This is the foot that a walking machine's ram presses against a flat tube sheet, which is the datum, with heights counted downward. The sheet's tube holes are 16.6 mm wide and stand 25.4 mm apart in a triangular pattern. The ram ends at 22 mm in a 51 mm seal bore and an M50 x 1.5 thread to 33 mm; a slit steel collet, 14.45 mm in diameter with a 15.8 mm shoulder at 17.5 to 19 mm, passes through the middle, must float 1.5 mm and be sealed, and has a 3.1 mm pin hole at 15 mm and a 23.5 mm nut that bears at 33 mm. A spring clamps the foot with 1,030 N, less 138 N of weight, and it must resist 22 N m of tipping; the nut can press with 840 N. It also holds a contact sensor 8 mm wide and 12 mm deep, which lies 12 to 24 mm off the axis, and a 4 mm sensor reaching 31 mm down and 19 mm off the axis, and with its leads must pass a 65 mm opening at assembly. Twenty are made a year.

Tipping sets the diameter. At 64 mm, with a 1.5 mm chamfer, the foot bears out to a radius of 30.5 mm. Where the sensor slot comes right beside a neighbouring tube's hole, 42° of that edge has nothing to bear on. The lever is then 30.5 mm × cos 21° = 28.5 mm, and the foot resists 892 N × 28.5 mm = 25 N m, which is still enough. It can't grow much, because it must pass a 65 mm opening. For the same reason both leads fold into a groove down its side.

It is turned from aluminium 6061, the sheet's face first, then spigot and bore together so that they run true. The bore is 14.53 mm round the collet, with an O-ring groove, and widens to 16.3 mm from 20.5 mm upward. That step lies 1.5 mm under the collet's shoulder and gives the float.

The sensor slot and lead groove are milled. The small sensor's hole stops 2 mm above the lower face. A 3.1 mm cross hole takes a pin that holds the collet while its nut is tightened, and afterwards lets the lead out. Six shallow holes round the rim are for a spanner.

CAD program (CadQuery, mm):

```python
"""Collar: the foot. The sheet's face is z = 0 and z points up, so heights below the sheet are negative here."""

import cadquery as cq

FLOAT = 1.5
SEAL_DEPTH, SEAL_WIDTH, LEAD_IN = 1.7, 2.5, 0.5  # grooves for 2 mm cord
RAM_Z = (-168, -22)
COLLAR_D, COLLAR_THREAD, COLLAR_SEAL_Z, COLLAR_BOTTOM, HOLDING_PIN_Z = 64, 50, -29, -33, -15
FINGER_D = 14.45
FINGERS_CLOSED = 15.8
FINGER_SHOULDER = (-19, -17.5)
CONTACT_SENSOR, COLLAR_GROOVE_R = (12, 24, 8, 12), 27.5  # inner and outer radius, width, depth; the floor of the leads' groove
LOCK_SENSOR_R = 19
LOCK_SENSOR_D = 4
LOCK_SENSOR_Z = (-31, -17)


def pocket(x0, x1, width, low, r):
    """A pocket along X with rounded corners, from low up to the sheet's face."""
    return (
        cq.Workplane("XY", origin=(x0, 0, low))
        .box(x1 - x0, width, -low, centered=(False, True, False))
        .edges("|Z")
        .fillet(r)
    )


(inner, _, width, depth), guide, room, stop = CONTACT_SENSOR, FINGER_D + 0.08, FINGERS_CLOSED + 0.5, FINGER_SHOULDER[0] - FLOAT
shoulder = RAM_Z[1]
relief = COLLAR_THREAD - 2.4

# A fine thread of 1.5 pitch stands out from the shoulder, with an O-ring in its relief.
body = (
    cq.Workplane("XZ")
    .polyline([
        (room / 2, -LEAD_IN),
        (room / 2 + LEAD_IN, 0),
        (COLLAR_D / 2 - 1.5, 0),
        (COLLAR_D / 2, -1.5),
        (COLLAR_D / 2, shoulder + 1),
        (COLLAR_D / 2 - 1, shoulder),
        (relief / 2, shoulder),
        (relief / 2, shoulder - 3),
        (COLLAR_THREAD / 2, shoulder - 3),
        (COLLAR_THREAD / 2, COLLAR_BOTTOM + 1),
        (COLLAR_THREAD / 2 - 1, COLLAR_BOTTOM),
        (guide / 2 + LEAD_IN, COLLAR_BOTTOM),
        (guide / 2, COLLAR_BOTTOM + LEAD_IN),
        (guide / 2, stop - 0.2),
        (guide / 2 + 0.2, stop),
        (room / 2, stop),
    ])
    .close()
    .revolve(360, (0, 0), (0, 1))
)

seal_groove = (
    cq.Workplane("XY", origin=(0, 0, COLLAR_SEAL_Z - SEAL_WIDTH / 2))
    .circle(FINGER_D / 2 + SEAL_DEPTH)
    .extrude(SEAL_WIDTH)
)
body = body.cut(seal_groove)

body = body.cut(pocket(inner, COLLAR_D, width + 0.1, -depth - 0.2, 2.2))
body = body.cut(pocket(COLLAR_GROOVE_R, COLLAR_D, width + 0.1, shoulder, 3.2))  # both leads fold into it, so that they pass the 65 mm opening at assembly

spanner_hole = cq.Workplane("YZ", origin=(COLLAR_D / 2 - 4, 0, shoulder / 2)).circle(4.2 / 2).extrude(5)
for angle in range(30, 360, 60):
    body = body.cut(spanner_hole.rotate((0, 0, 0), (0, 0, 1), angle))

lock_sensor_hole = (
    cq.Workplane("XY", origin=(LOCK_SENSOR_R, 0, LOCK_SENSOR_Z[0]))
    .circle((LOCK_SENSOR_D + 0.1) / 2)
    .extrude(-depth - 0.2 - LOCK_SENSOR_Z[0])
)
body = body.cut(lock_sensor_hole)

collar_pin_hole = cq.Workplane("YZ", origin=(0, 0, HOLDING_PIN_Z)).circle(3.1 / 2).extrude(COLLAR_GROOVE_R + 1)
body = body.cut(collar_pin_hole)  # afterwards it lets out the lock sensor's lead

result = body
```
